This strip closes the rear of a delivery robot's aluminium roof cap, between the roof plate and a black panel whose top edge lies 141 mm below the plate's underside, with a 3 mm seam for a push-in seal; the cap is flat for 500 mm, has corners of 55 mm outside radius, and its side strips begin 55 mm ahead of the end face. Down from the plate's underside and out from the middle, it takes an 80 mm exhaust fan (68 down, 150 to one side, four M4 screws on a 71.5 mm square), a loudspeaker (68 down, 150 to the other side, 53 mm square), an M12 cable gland (38 down, 60 to the speaker's side) and a 0.6 kg antenna bracket (124 down, M5 screws 25 mm each side), which an adjustable angle backs from inside. It stands in rain, though a hood covers the fan; 100 a year.

The strip is welded to the roof plate and the side strips, so it is the same weldable metal, 5052 aluminium, 2 mm thick. It is laser cut flat with every opening in it, then bent round both corners to 55 mm. A height of 138 mm leaves exactly the 3 mm seam.

Air and sound pass through slots rather than round windows, so fingers stay out: seven of 58 x 5 mm for the fan, about 2,000 mm² in all, and five of 40 x 5 mm for the speaker. Their 9 mm pitch leaves 4 mm bars between them.

The bracket's holes are 6.6 mm for M5 screws. The angle behind carries the antenna and is set at assembly, so the strip must allow some play there. The gland's hole is 12.3 mm, close enough for its seal. The edges and slots are broken by 0.3 mm, since hands reach them.

The model, in CadQuery:

```python
"""Rear cap band.

Heights run up from the ground, with the roof plate's underside at z = 1098; y = 0 is the middle.
It is drawn as a front end: its outer face lies on x = 0 and x runs into the body. On the robot it is turned half round about z.
"""

import math
import cadquery as cq

SIDES = (-1, 1)  # left, right
CLEAR = {3: 3.4, 4: 4.5, 5: 5.5, 6: 6.6, 8: 9, 10: 11}  # ISO 273 clearance holes
PANEL_PLAY = 0.3  # round the neck of a switch, lamp or gland
HALF, ROOF, CORNER = 305, 1100, 55
BELT = 957
SKIN = 2
EDGE_BREAK = 0.3  # on the cut edges that a hand reaches
END_SEAM = 3
VENT_L = 58
BRACKET_SCREW_Y = (-25, 25)
BRACKET_SCREW_Z = 974
FAN_AT = (-150, 1030)
FAN_PITCH = 71.5
SPEAKER_AT = (150, 1030)
SPEAKER_PITCH = 53
REAR_GLAND = (60, 1060)


def round_about(middle, pitch):
    return [(middle[0] + y * pitch / 2, middle[1] + z * pitch / 2) for y in SIDES for z in SIDES]


def wrap(low, high):
    """A sheet round one end of the body, back to the ends of its corners."""
    flat = HALF - CORNER
    inner = CORNER - SKIN
    outer_mid = CORNER * math.sqrt(0.5)
    inner_mid = inner * math.sqrt(0.5)
    return (
        cq.Workplane("XY", origin=(0, 0, low))
        .moveTo(CORNER, -HALF)
        .threePointArc((CORNER - outer_mid, -flat - outer_mid), (0, -flat))
        .lineTo(0, flat)
        .threePointArc((CORNER - outer_mid, flat + outer_mid), (CORNER, HALF))
        .lineTo(CORNER, HALF - SKIN)
        .threePointArc((CORNER - inner_mid, flat + inner_mid), (SKIN, flat))
        .lineTo(SKIN, -flat)
        .threePointArc((CORNER - inner_mid, -flat - inner_mid), (CORNER, -HALF + SKIN))
        .close()
        .extrude(high - low)
    )


end = cq.Workplane("YZ")

part = (
    wrap(BELT + END_SEAM, ROOF - SKIN)
    .copyWorkplane(end)
    .pushPoints([REAR_GLAND])
    .circle((12 + PANEL_PLAY) / 2)
    .cutBlind(2 * SKIN)
    .copyWorkplane(end)
    .center(*FAN_AT)
    .rarray(1, 9, 1, 7)
    .slot2D(VENT_L, 5)
    .cutBlind(2 * SKIN)
    .copyWorkplane(end)
    .center(*SPEAKER_AT)
    .rarray(1, 9, 1, 5)
    .slot2D(40, 5)
    .cutBlind(2 * SKIN)
)

# the outline and the large openings, on both sides of the sheet
part = (
    part.edges("(not (|X or |Z)) or >X")
    .filter(lambda e: e.Length() > SKIN + 0.01 or e.Center().y > 0)
    .chamfer(EDGE_BREAK)
)

# smaller holes stay sharp, for clinch nuts and screws
result = (
    part.copyWorkplane(end)
    .pushPoints([(y, BRACKET_SCREW_Z) for y in BRACKET_SCREW_Y])
    .circle(CLEAR[6] / 2)
    .cutBlind(2 * SKIN)
    .copyWorkplane(end)
    .pushPoints(round_about(FAN_AT, FAN_PITCH) + round_about(SPEAKER_AT, SPEAKER_PITCH))
    .circle(CLEAR[4] / 2)
    .cutBlind(2 * SKIN)
)
```
